Behind the elbow of a welding robot a 4 kg wire feeder has to sit partly beyond the casting that carries it. From a datum on the casting's flat pad, x to the rear and y to the far side, the pad ends at x = 76 mm and has M8 threads at x = −44 and 52 mm, y = −36 and −4 mm; the feeder's underside starts at x = 66 mm, 6 mm above the pad, and has M6 threads at x = 100 and 205 mm, y = −28 and 4 mm. A 6 mm upright truss plate that carries the gas valve is to be joined along y = −56 mm, from x = 61 to 202 mm, and 1,200 sets are made a year.

Pad and feeder are parallel and 6 mm apart, so a flat 6 mm plate joins them without a bend. It is laser-cut from S235, which welds well to the truss plate, and powder-coated after welding.

The plate is 270 mm long and up to 72 mm wide. Its near edge steps out to y = −56 mm only where the truss plate stands. The four M8 heads lie on top, ahead of the feeder's foot. The M6 screws come from below, since their holes are all beyond the pad.

A window of 69 × 32 mm takes out about 0.1 kg. The section beside it is the weakest, with 40 mm of width left. Even with the whole feeder at the last screws, 4 × 9.81 × 87 mm = 3,400 N·mm gives 14 MPa there, so the arm's accelerations are no danger.

CAD program (CadQuery, mm):

```python
"""Feeder bracket."""

import cadquery as cq

BRACKET_THICK = 6
BRACKET_EDGE, GUSSET_FRONT, GUSSET_REAR = -56, 61, 202
M6_CLEAR, M8_CLEAR = 6.6, 9
BRACKET_SCREWS = [(-44, -36), (-44, -4), (52, -36), (52, -4)]  # feeder pad: four M8
FEEDER_SCREWS = [(100, -28), (100, 4), (205, -28), (205, 4)]


def feeder_bracket_flat():
    shape = (
        cq.Workplane("XY")
        .polyline([
            (-54, -46), (GUSSET_FRONT - 6, -46), (GUSSET_FRONT + 4, BRACKET_EDGE),
            (GUSSET_REAR - 4, BRACKET_EDGE), (216, -38), (216, 16), (-54, 16),
        ])
        .close()
        .extrude(BRACKET_THICK)
    )
    for x, y, radius in [(-54, -46, 3), (GUSSET_FRONT - 6, -46, 6), (216, -38, 4), (216, 16, 3), (-54, 16, 3)]:
        corner = cq.selectors.NearestToPointSelector((x, y, BRACKET_THICK / 2))
        shape = shape.edges("|Z").edges(corner).fillet(radius)

    window = (
        cq.Workplane("XY")
        .center((118 + 187) / 2, (-34 - 2) / 2)
        .rect(187 - 118, -2 + 34)
        .extrude(BRACKET_THICK)
        .edges("|Z")
        .fillet(10)
    )
    top = cq.Workplane("XY", origin=(0, 0, BRACKET_THICK))
    return (
        shape.cut(window)
        .copyWorkplane(top)
        .pushPoints(BRACKET_SCREWS)
        .hole(M8_CLEAR)
        .copyWorkplane(top)
        .pushPoints(FEEDER_SCREWS)
        .hole(M6_CLEAR)
    )


result = feeder_bracket_flat()
```
